Something fixed on the robot's base has to end the turn of its first axis. A lever under the rotating column swings against it.

It stands upright in an iron block on the base, 252 mm from the axis. The block offers a flat round face of 58 mm and 70 mm of depth below it, and is open underneath. Measured up from that face, the lever's flank covers 60 to 85 mm, and the column's underside passes at 85 mm. The lever may strike from either side.

At the drive's peak torque the push is 34 kN, and the part must take that without yielding. A full-speed crash may bend it, and then it is replaced, while the base must survive. Workshop dust and splashed water. We need 400 a year, plus spares.

A round pin meets the lever the same way from both sides, and can be driven out when bent. It is turned from 42CrMo4, toughened, ground and blackened.

The pin is 150 mm long: 70 mm in the block and 80 mm above it. That overlaps the lever by 20 mm and stays 5 mm under the column. The push then acts about 69.5 mm over the block, and the moment is 34 kN × 69.5 mm = 2,360 N m.

With a diameter of 40 mm the bending stress is 2,360,000 / 6,283 = 375 MPa, well under the 650 MPa or more at which this steel yields when toughened. A 30 mm pin would see 890 MPa and bend at every hard stop.

The lower 70 mm is 0.05 mm thicker than the rest, for a press fit in a 40 mm bore. Both ends have a 1 mm chamfer to lead it in.

The part in build123d (millimetres):

```python
"""Stop pin."""

import math
from collections import namedtuple
from build123d import *

Turned = namedtuple("Turned", "start outside inside chamfer", defaults=[(), 0.5])


def polar(radius, angle):
    return radius * math.cos(math.radians(angle)), radius * math.sin(math.radians(angle))


PITCH = {3: 0.5, 4: 0.7, 5: 0.8, 6: 1, 8: 1.25, 10: 1.5, 12: 1.75, 16: 2}
LEAD_IN = 0.5
DRILL_POINT, JIG_POINT = 140, 118
TAP_RUN_OUT = 3  # pitches
BACKLASH = 0.025  # off each tooth of the bevels, which are shimmed
STOP_PIN = Turned(-70, ((40.05, 0), (40, 80)), chamfer=1)  # it holds the drive's peak; a crash at full speed bends it, and it is then renewed
BEVEL_FACE, BEVEL_ADDENDUM, BEVEL_DEDENDUM, BEVEL_BACK = 7, 1.8, 2.3, 3


def turn(profile, plane=Plane.XY, mode=Mode.ADD, blend=0):
    """Revolves points (diameter, height) about the plane's normal; blend rounds the corners between the two end faces."""
    with BuildSketch(Plane(plane.origin, plane.x_dir, -plane.y_dir)) as half:
        with BuildLine():
            Polyline(*[(d / 2, z) for d, z in profile], close=True)
        make_face()
        if blend:
            fillet([v for v in half.vertices() if any(math.dist((v.X, v.Y), (d / 2, z)) < 0.01 for d, z in profile[2:-2])], blend)
    return revolve(half.sketch.faces(), Axis(plane.origin, plane.z_dir), mode=mode)


def spots(holes, lift=0):
    """The plane of each hole of a set."""
    return [Plane(holes.plane.from_local_coords((x, y, lift)), holes.plane.x_dir, holes.plane.z_dir) for x, y in holes.points]


def pitch(holes):
    return {"tapped": PITCH.get(holes.d), "fine": 1 if holes.d <= 10 else 1.5, "extra fine": 1}.get(holes.kind, 0)


def drill(*sets, point=DRILL_POINT):
    for holes in sets:
        d, deep = holes.d, holes.depth
        shape = [(0, 0), (d, 0), (d, -deep)]
        if pitch(holes):
            d, deep = d - pitch(holes), deep + TAP_RUN_OUT * pitch(holes)
            shape += [(d, -holes.depth), (d, -deep)]
        if holes.kind == "reamed" and point != JIG_POINT:
            d, deep = d - 0.2, deep + 1
            shape += [(d, -holes.depth), (d, -deep)]
        bit = turn([*shape, (0, -deep - d / 2 / math.tan(math.radians(point / 2)))], mode=Mode.PRIVATE).solid()
        add([bit.moved(at.location) for at in spots(holes)], mode=Mode.SUBTRACT)


def stepped(start, steps, chamfer, way=1, least=0.4):
    """Points (diameter, z) of a stepped outside (way 1) or bore (way -1), with the ends and every step over least chamfered."""
    points, z0 = [], start
    for k, (d, z1) in enumerate(steps):
        for z, other, inward in ((z0, k - 1, 1), (z1, k + 1, -1)):
            rise = way * (d - steps[other][0]) if 0 <= other < len(steps) else math.inf
            c = min(chamfer, rise / 5) if d and rise > least else 0
            points += [(d - way * 2 * c, z), (d, z + inward * c)][::inward] if c else [(d, z)]
        z0 = z1
    return points


def profiles(piece, bevel=None):
    """The outside and the bore of a turned piece; a bevel gear's blank ends in its head."""
    outside, inside = stepped(piece.start, piece.outside, piece.chamfer), piece.inside or ((0, 0),)
    if bevel:
        r, toe, a = bevel.module * bevel.count / 2, bevel_toe(bevel), BEVEL_ADDENDUM / math.sqrt(2)
        outside = outside[:-2] + [(piece.outside[-1][0], -r - BEVEL_BACK), (2 * (r - BEVEL_BACK), -r - BEVEL_BACK), (2 * (r + a), a - r), (2 * toe * (r + a), toe * (a - r))]
        recess, floor = bevel_recess(bevel)
        return outside, stepped(piece.start, (*inside[:-1], (inside[-1][0], floor)), piece.chamfer, -1, 6) + [(recess, floor), (recess, outside[-1][1])]
    return outside, stepped(piece.start, (*inside[:-1], (inside[-1][0], outside[-1][1])), min(piece.chamfer, LEAD_IN), -1)


def lathe(piece, bevel=None):
    outside, inside = profiles(piece, bevel)
    turn(outside + inside[::-1])


def half_tooth(module, count, r, thinned):
    """Half the angle, in degrees, of a 20 degree involute tooth at radius r."""
    pitch_r, involute = module * count / 2, lambda a: math.tan(a) - a
    base_r = pitch_r * math.cos(math.radians(20))
    return math.degrees((math.pi * module / 2 - thinned) / (2 * pitch_r) + involute(math.radians(20)) - involute(math.acos(min(base_r / r, 1))))


def bevel_toe(teeth):
    """The teeth's size at their small end, as a share of that at the large end."""
    return 1 - BEVEL_FACE * math.sqrt(2) / (teeth.module * teeth.count)


def bevel_flank(teeth, height, side):
    """A point of the flank of the gap on +x, at the large end, so far over the pitch cone."""
    m, n = teeth.module, teeth.count * math.sqrt(2)
    u, v = polar(m * n / 2 + height, side * (180 / n - half_tooth(m, n, m * n / 2 + height, BACKLASH)))
    return Vector(u / math.sqrt(2), v, u / math.sqrt(2) - m * teeth.count)


def bevel_recess(teeth):
    """Diameter and z of the hollow inside the small ends of the teeth."""
    root = bevel_flank(teeth, -BEVEL_DEDENDUM, 0) * bevel_toe(teeth)
    return round(2 * root.X + 0.5), round(root.Z - 0.8)


def turned(piece, *holes):
    with BuildPart() as part:
        lathe(piece)
        drill(*holes)
    return part.part


result = turned(STOP_PIN)
```
